Two equal covers, side by side, close the back of a furnace cabinet. Design one of them.

- The shared opening is 1608 mm wide and 1629 mm high. The cover's face lies flush with the frame.
- It stands on the lower rail, over two pegs 12 mm in diameter and 8 mm high. They are 322 mm to each side of its middle and 14.5 mm behind its face.
- At the top it shuts against a flat bar 25 mm behind the face.
- Two bought flush latches sit above the pegs, centred 60 mm below the upper rail. Each has a body 24.3 × 50 mm with a 6 mm hook on top, under a 33 × 77 mm plate.
- Warm air must escape near the top, but fingers must not get in.
- One person lifts it off for service.
- Indoors; 24 a year.

This is a shallow pan of 1.5 mm DC01, cut by laser, folded on four sides and powder coated. At 24 a year that needs no special tools.

It measures 798 × 1626, which leaves 3 mm at the sides and top of its half of the opening. With 1.38 m² of sheet it weighs 1.38 × 1.5 × 7.85 = 16 kg, so one person can handle it.

The edges are folded back 25 mm. That stiffens the thin sheet and brings the top edge up to the bar behind it. The lower fold has two 13.5 mm holes that drop over the pegs.

The latch cut-outs are 24.8 × 64. With 80 µm of powder on each side the width is still 24.6, enough for the 24.3 body, and the height lets body and hook through together.

Near the top are 27 slots, 150 × 6, too narrow for a finger, with 24,300 mm² of open area.

The part in CadQuery (millimetres):

```python
"""Rear panel."""

import cadquery as cq

TUBE = 76
HALF = 880
HEIGHT = 2440
DECK = 735
EAVES = HEIGHT - TUBE
X_LEFT = TUBE / 2 - HALF
X_MID = HALF - TUBE / 2
WIDE = X_MID - X_LEFT - TUBE
TALL = EAVES - DECK
SHEET, RETURN, SEAM = 1.5, 25, 3  # panel sheet, its folded edge, gap to the frame
PANEL_BEND = 3  # inside radius of its folds
LATCH_IN = 80
LATCH_DOWN = 60
LATCH_CUT = (24.8, 64)
PEG_D = 12
PEG_IN = 14.5


def folded(plane, across, depth, t, width, radius):
    """Sheet bent into a channel with its back on the plane's x axis, as wide to each side of the plane."""
    a, r = across / 2, radius + t
    return (
        cq.Workplane(plane)
        .moveTo(-a, depth)
        .lineTo(-a, r)
        .tangentArcPoint((r - a, 0), relative=False)
        .lineTo(a - r, 0)
        .tangentArcPoint((a, r), relative=False)
        .lineTo(a, depth)
        .lineTo(a - t, depth)
        .lineTo(a - t, r)
        .tangentArcPoint((a - r, t), relative=False)
        .lineTo(r - a, t)
        .tangentArcPoint((t - a, r), relative=False)
        .lineTo(t - a, depth)
        .close()
        .extrude(width / 2, both=True)
    )


def pan(w, h, depth, t, radius):
    """A sheet with its face on y = 0 and its lower edge on z = 0, folded back on four sides, with open corners."""
    relief = 2 * radius + 3 * t
    middle = (0, 0, h / 2)
    sides = cq.Plane(origin=middle, xDir=(1, 0, 0), normal=(0, 0, 1))
    ends = cq.Plane(origin=middle, xDir=(0, 0, 1), normal=(-1, 0, 0))
    return folded(sides, w, depth, t, h - relief, radius).union(
        folded(ends, h, depth, t, w - relief, radius)
    )


w = WIDE / 2
h = TALL
vents = TALL - 250
latch_places = [LATCH_IN - w / 2, w / 2 - LATCH_IN]

latch_cuts = (
    cq.Workplane("XZ")
    .pushPoints([(x, h - LATCH_DOWN) for x in latch_places])
    .rect(*LATCH_CUT)
    .extrude(2 * SHEET, both=True)
)
peg_holes = (
    cq.Workplane("XY")
    .pushPoints([(x, PEG_IN) for x in latch_places])
    .circle((PEG_D + 1.5) / 2)
    .extrude(SHEET)
)
# cooling slots
vent_slots = (
    cq.Workplane("XZ", origin=(0, 0, vents))
    .rarray(180, 16, 3, 9)
    .rect(150, 6)
    .extrude(2 * SHEET, both=True)
)

result = (
    pan(w - 2 * SEAM, h - SEAM, RETURN, SHEET, PANEL_BEND)
    .cut(latch_cuts)
    .cut(peg_holes)
    .cut(vent_slots)
)
```
